- Carries one end of a tray-tilting shaft together with the gearmotor that drives it through a pair of spur gears.
- Datum: shaft axis. Down is toward the floor plate.
- Shaft bearing 12 × 28 × 8. This end locates the shaft lengthwise.
- Reducer axis 39 mm below: 26 mm pilot, four M4 threads on a 40 circle at 45°. It bolts on from the side away from the gears. A gear hub 22 mm across turns beside the bearing.
- Floor plate 78.5 below: 4 mm dowels at ±18, M5 screws at ±32.
- A plastic cover rests 21.8 above, held by M3 screws at ±22.
- A gear guard takes M3 screws 22 below, at ±36.
- Peak 25 N m at the shaft; about 1.8 kN on the bearing.
- 500 a year.

Gear mesh depends on the 39 mm between the shaft and the reducer. Both seats are therefore milled in one plate, in one set-up. The force that pushes the gears apart then closes almost wholly inside the block, and hardly any of it reaches the thin floor.

The plate is 10 mm of 6061. The bearing seat is 27.98 for a press fit and 8 mm deep, entered from the reducer's side. The 2 mm lip left at its end has a 24 mm bore, clear of the inner ring and the gear's hub. Between bearing seat and reducer pilot 12 mm of metal remains. The reducer's screws are countersunk, because gears run close to that face.

The foot is 90 mm wide, so 25 N m puts only about 325 N on a screw. Above the shaft the sides slope in to 58 mm, under the cover. Dowels and M5 threads enter the foot's edge at mid-thickness.

CAD program (FreeCAD, mm):

```python
"""Motor block. The shaft's axis is z, toward the gears, and x points down; the plate lies from z = 61 to 71."""

from math import cos, radians, sin
import FreeCAD as App
import Part
from FreeCAD import Vector

PRESS = 0.02  # tight seats of bearings and dowels are this much under size
WALL = 3  # covers and tray
HEAD_Z = 924
COVER_TOP = 107
FLOOR_T = 3
TILT_MODULE = 1.5
DRIVE_TEETH = 26
MOTOR_DROP = TILT_MODULE * DRIVE_TEETH
SHAFT_Z = 1005.5  # above the ground
MOTOR_FACE = 71
BLOCK_T = 10
BLOCK_BASE = 90
BLOCK_CAP = 58
BLOCK_SHOULDER = 25
REDUCER_FACE = MOTOR_FACE - BLOCK_T
BLOCK_X = (SHAFT_Z - HEAD_Z - COVER_TOP + WALL + 0.7, SHAFT_Z - HEAD_Z - FLOOR_T)  # top and foot
BLOCK_SCREWS, BLOCK_DOWELS, BLOCK_CAP_SCREWS = (-32, 32), (-18, 18), (-22, 22)
TILT_BEARING = (12, 28, 8)  # 6001
KEYED_HUB = 22
REDUCER_PILOT = 26
REDUCER_PCD = 40
DRIVE_GUARD_SCREWS = [(22, -36), (22, 36)]
PITCH = {2: 0.4, 3: 0.5, 4: 0.7, 5: 0.8, 6: 1, 8: 1.25}
CLEAR = {3: 3.4, 4: 4.5, 5: 5.5, 6: 6.6, 8: 9}


def polar(r, angle):
    return r * cos(radians(angle)), r * sin(radians(angle))


def circle_of(pcd, count, start=0):
    return [polar(pcd / 2, start + 360 * k / count) for k in range(count)]


def hole_at(at, way, d, depth, sink=0.0, point=True):
    """A drilled or tapped hole from a point along a direction, with its countersink and the drill's point."""
    mouth = [(sink / 2, 0), (d / 2, (sink - d) / 2)] if sink else [(d / 2, 0)]
    tap_drill = d - PITCH.get(d, 0) if point == "tapped" else d
    end = [(d / 2, depth), (0, depth)]
    if point == "tapped":
        end = [(d / 2, depth), (tap_drill / 2, depth), (tap_drill / 2, depth + 3 * PITCH[d]), (0, depth + 3 * PITCH[d] + 0.3 * tap_drill)]
    elif point:
        end = [(d / 2, depth), (0, depth + 0.3 * d)]
    profile = Part.makePolygon([Vector(r, 0, z) for r, z in [(0, 0), *mouth, *end, (0, 0)]])
    hole = Part.Face(profile).revolve(Vector(0, 0, 0), Vector(0, 0, 1), 360)
    hole.Placement = App.Placement(Vector(*at), App.Rotation(Vector(0, 0, 1), Vector(*way)))
    return hole


def holes(points, z, way, d, depth, sink=0.0, point=False):
    """Like holes at (x, y) points, entering at height z, upward (1) or downward (-1)."""
    return [hole_at((x, y, z), (0, 0, way), d, depth, sink, point) for x, y in points]


def sunk(m):
    """Countersink for an ISO 10642 head."""
    return round(2.24 * m + 0.06, 1)


def edge_holes(across, level, z, way, *hole, **more):
    """Like holes in the edge of a plate: along y (or x) from level, at the places across."""
    return [hole_at((u, level, z) if way[1] else (level, u, z), way, *hole, **more) for u in across]


def block_outline(z):
    top, foot = BLOCK_X
    side = [(top, BLOCK_CAP / 2), (top + BLOCK_SHOULDER, BLOCK_BASE / 2), (foot, BLOCK_BASE / 2)]
    points = [Vector(x, -y, z) for x, y in side] + [Vector(x, y, z) for x, y in side[::-1]]
    return Part.Face(Part.makePolygon(points + points[:1]))


BLOCK_THREAD, BLOCK_DOWEL, CAP_THREAD = 11, 8, 9
RING_RELIEF = KEYED_HUB + 2  # keeps the block off the bearing's inner ring and the drive gear's hub


def bearing_block(face):
    """The plate with the bearing's seat, and the holes in foot and top; face is the z of its gear side."""
    low, mid = face - BLOCK_T, face - BLOCK_T / 2
    block = block_outline(low).extrude(Vector(0, 0, BLOCK_T))
    cuts = holes([(0, 0)], low, 1, TILT_BEARING[1] - PRESS, TILT_BEARING[2], TILT_BEARING[1] + 0.8) + holes([(0, 0)], low, 1, RING_RELIEF, BLOCK_T)
    cuts += edge_holes(BLOCK_SCREWS, BLOCK_X[1], mid, (-1, 0, 0), 5, BLOCK_THREAD, point="tapped")
    cuts += edge_holes(BLOCK_DOWELS, BLOCK_X[1], mid, (-1, 0, 0), 4 - PRESS, BLOCK_DOWEL, 4.6)
    cuts += edge_holes(BLOCK_CAP_SCREWS, BLOCK_X[0], mid, (1, 0, 0), 3, CAP_THREAD, point="tapped")
    for hole in cuts:
        block = block.cut(hole)
    return block


REDUCER_SCREWS = [(MOTOR_DROP + x, y) for x, y in circle_of(REDUCER_PCD, 4, 45)]

block = bearing_block(MOTOR_FACE)
cuts = holes([(MOTOR_DROP, 0)], REDUCER_FACE, 1, REDUCER_PILOT, BLOCK_T, REDUCER_PILOT + 0.8)
cuts += holes(REDUCER_SCREWS, MOTOR_FACE, -1, CLEAR[4], BLOCK_T, sunk(4)) + holes(DRIVE_GUARD_SCREWS, REDUCER_FACE, 1, 3, BLOCK_T)
for hole in cuts:
    block = block.cut(hole)

result = block.removeSplitter()
Part.show(result)
```
